Two steering gears run in the open under a steel plate, close to a wheel's cables. Cover them, so that fingers and wires stay out and grease stays in.

Take the large gear's axis as origin and the plate's underside as zero, measuring down.

- Large gear: 84 mm over the teeth, from 8 to 14 mm down. Its 50 mm hub goes on to 18 mm, where a fork is bolted on and turns with it.
- Pinion: 30 mm over the teeth, at (0, 54), same depth.
- The plate runs from x = -50 to 36. It has two 4.5 mm holes, at (28.4, 40.5) and (-28.4, -40.5).
- Motor screw heads, 7.6 mm across, stand 2.2 mm below the plate at x = -35 and 13, y = 39 and 69.

The guard stays with the plate while gear and fork turn. It carries no load but a stray hand. 120 a year.

The outline is two overlapping circles with a floor, a shape that would need a mould or much milling. At 120 a year I print it in black PA12 powder.

The cup keeps 1.5 mm from the teeth all round and 1 mm below them. Its walls are 2.5 mm and its floor 2 mm, which ends 1 mm above the fork. A 52 mm hole lets the 50 mm hub through. The hole is smaller than the gear, so the guard is slipped over the hub before the fork is bolted on.

The wall stops 3 mm short of the plate. That clears the motor's screw heads, and under the plate the slot is still too narrow for a finger.

The guard needs a wider plate over the large gear. The plate ends at x = 36 and the teeth reach 42, so beyond its edge the cup has no lid: the gap is up to 7.5 mm wide and 49 mm long, with the teeth 5 mm below the wall's rim. A fingertip or a wire can get in. A lid on the guard itself would not pass the gear. So I ask the plate's designer for a flat tab out to x = 46 between y = -30 and 30. It covers the cup to the outside of its wall, and leaves the same 3 mm slot there as elsewhere. Until the plate has this tab, part of the large gear stays open, so the plate must be widened before the guard is made.

Two 10 mm bosses just outside the large gear's circle reach up to the plate. Each has a 3.3 mm pilot hole, 12 mm deep, for a thread-forming screw from above.

The part in CadQuery (millimetres):

```python
"""Gear guard. Here z runs up, and the plate's underside is at z = 186."""

import cadquery as cq

PILOT = 3.3
WALL = 3
FORK_TOP = 168
MODULE = 1.5
GEAR_TEETH = 54
PINION_TEETH = 18
GEAR_T = 10
TOOTH_W = 6
GEAR_HUB = 50
PINION_Y = MODULE * (GEAR_TEETH + PINION_TEETH) / 2
BRIDGE_T = 4
BRIDGE_TOP = 190


def at_z(z):
    return cq.Workplane("XY", origin=(0, 0, z))


TEETH_Z = FORK_TOP + GEAR_T - TOOTH_W
GUARD_SCREWS = (99 / 2, 55, 360, 2)  # radius, first angle, sweep, count


def outline(z, more, height):
    return (
        at_z(z)
        .circle((MODULE * (GEAR_TEETH + 2) + more) / 2)
        .extrude(height)
        .union(
            at_z(z)
            .center(0, PINION_Y)
            .circle((MODULE * (PINION_TEETH + 2) + more) / 2)
            .extrude(height)
        )
    )


floor, top = FORK_TOP + 1, BRIDGE_TOP - BRIDGE_T

# keeps fingers and wires out, and grease in
guard = (
    outline(floor, 8, top - WALL - floor)
    .union(at_z(floor).polarArray(*GUARD_SCREWS).circle(10 / 2).extrude(top - floor))
    .cut(outline(TEETH_Z - 1, 3, top - TEETH_Z + 1))
    .cut(at_z(floor).circle((GEAR_HUB + 2) / 2).extrude(top - floor))
    .cut(at_z(top).polarArray(*GUARD_SCREWS).circle(PILOT / 2).extrude(-12))
)

result = guard
```
